A camera motor's outer ring holds the magnets and also has to stop the camera's roll at the end of its travel.

Datum: front edge and axis; depths run rearward.
- Front cap: 60 mm outside, with a 57.36 mm skirt 3 mm deep, bonded; a 2 mm radial dowel at the bottom, depth 1.2, clocks the two
- Magnet ring: 57.36 mm outside, depth 3 to 14, bonded
- Fixed base: 60 mm rim at depth 17.2, with a lip 58.3 mm across rising to depth 16.1 against dust
- Stop: a groove in the base, radii 22.7 to 28.3, floor at depth 21.6; rubber buffers in it, 5 mm thick, present faces 78° each side of the top. Contact must come at ±63° of roll, with 320 N
- Fixed coils stand inside, up to radius 23.8, on a core up to radius 25 at depth 3 to 13; the shell is slid on over both from the front
- 300 a year

The shell is turned from 6061-T6 tube with a full collar at the rear. The mill then cuts the collar away except for the stop lug, so the stop needs no separate part or joint.

The lug is 30° wide at the top: 78° less half its width gives contact at 63°. It spans radii 25.4 to 27.9 and reaches 4.7 mm behind the shell's rear edge, 0.4 mm short of the groove's floor. Level with the rear edge, 14 x 2.5 mm carries 320 N in shear at 9 MPa. The root runs 2.3 mm up inside the bore, just short of the magnet ring, with 2.2 mm fillets. The weakest place is there: the rebate for the base's lip undercuts the root and leaves a neck of 14.6 x 1.6 mm to the sleeve. It takes 14 MPa in direct shear, and the buffer's push, 3.9 mm behind it, twists it with 1.25 N m, which adds 108 MPa if the neck is taken as a plain strip. Together that is 122 MPa, against a shear yield of about 160 MPa, so the lug holds.

The rest is a sleeve 16.5 mm long with a 1.3 mm wall. Its rear edge stands 0.7 mm from the base's rim. A rebate of 58.8 x 0.7 mm takes the base's lip with 0.25 mm round it, as a labyrinth. A notch in the front edge fits the dowel.

The model, in CadQuery:

```python
"""Rotor shell. The origin is on the axis at the rear edge; z runs forward to the front edge at 16.5, and y points to the top."""

import math
import cadquery as cq

THIN_EDGE = 0.2
PIN_SLIP_D = 2.1
MOTOR_D = 60
SHELL_X = 20
CAP_X = 36.5
SHELL_REBATE = (58.8, 0.7)
SHELL_ID = 57.4
SHELL_PIN_L = 4
SHELL_NOTCH_L = 2.4
STOP_RADII, STOP_HALF, STOP_L, STOP_ROOT, STOP_BLEND = (25.4, 27.9), 15, 4.7, 2.3, 2.2  # the stop lug on the shell's rear edge


def turned(outside, inside=()):
    """A half section of (diameter, z) corners, revolved about z."""
    points = [(d / 2, z) for d, z in (*outside, *inside)]
    return cq.Workplane("XZ").polyline(points).close().revolve(360, (0, 0, 0), (0, 1, 0))


def ring(od, bore_d, length):
    return cq.Workplane("XY").circle(od / 2).circle(bore_d / 2).extrude(length)


def polar(radius, angle):
    """A place so many degrees anticlockwise from the top."""
    return -radius * math.sin(math.radians(angle)), radius * math.cos(math.radians(angle))


def sector(radii, first, last, length):
    """A part of a ring, between two angles from the top."""
    inner, outer = radii
    middle = (first + last) / 2
    return (
        cq.Workplane("XY")
        .moveTo(*polar(inner, first))
        .threePointArc(polar(inner, middle), polar(inner, last))
        .lineTo(*polar(outer, last))
        .threePointArc(polar(outer, middle), polar(outer, first))
        .close()
        .extrude(length)
    )


def rotor_shell_section():
    """The shell as turned, with a whole collar at the rear; the stop lug is what the mill leaves of it."""
    length, c, (inner, outer) = CAP_X - SHELL_X, THIN_EDGE, STOP_RADII
    outside = [(2 * outer, -STOP_L), (2 * outer, 0), (MOTOR_D - 2 * c, 0), (MOTOR_D, c), (MOTOR_D, length - c), (MOTOR_D - 2 * c, length)]
    inside = [(SHELL_ID + 2 * c, length), (SHELL_ID, length - c), (SHELL_ID, STOP_ROOT), (2 * inner, STOP_ROOT), (2 * inner, -STOP_L)]
    return outside, inside


def shell_opening():
    """The shell's bore, less the root of the stop lug."""
    return (
        cq.Workplane("XY")
        .circle(SHELL_ID / 2)
        .extrude(STOP_ROOT)
        .cut(sector((STOP_RADII[0], MOTOR_D / 2), -STOP_HALF, STOP_HALF, STOP_ROOT))
        .edges("|Z")
        .edges(">Y")
        .fillet(STOP_BLEND)
    )


notch = (
    cq.Workplane("XY", origin=(0, -MOTOR_D / 2, CAP_X - SHELL_X - SHELL_NOTCH_L))
    .box(PIN_SLIP_D, 2 * SHELL_PIN_L, SHELL_NOTCH_L, centered=(True, True, False))
)

result = (
    turned(*rotor_shell_section())
    .cut(shell_opening())
    .cut(sector((STOP_RADII[0] - 1, MOTOR_D / 2), STOP_HALF, 360 - STOP_HALF, -STOP_L))
    .cut(ring(SHELL_REBATE[0], 2 * STOP_RADII[1], SHELL_REBATE[1]))
    .cut(notch)
)
```
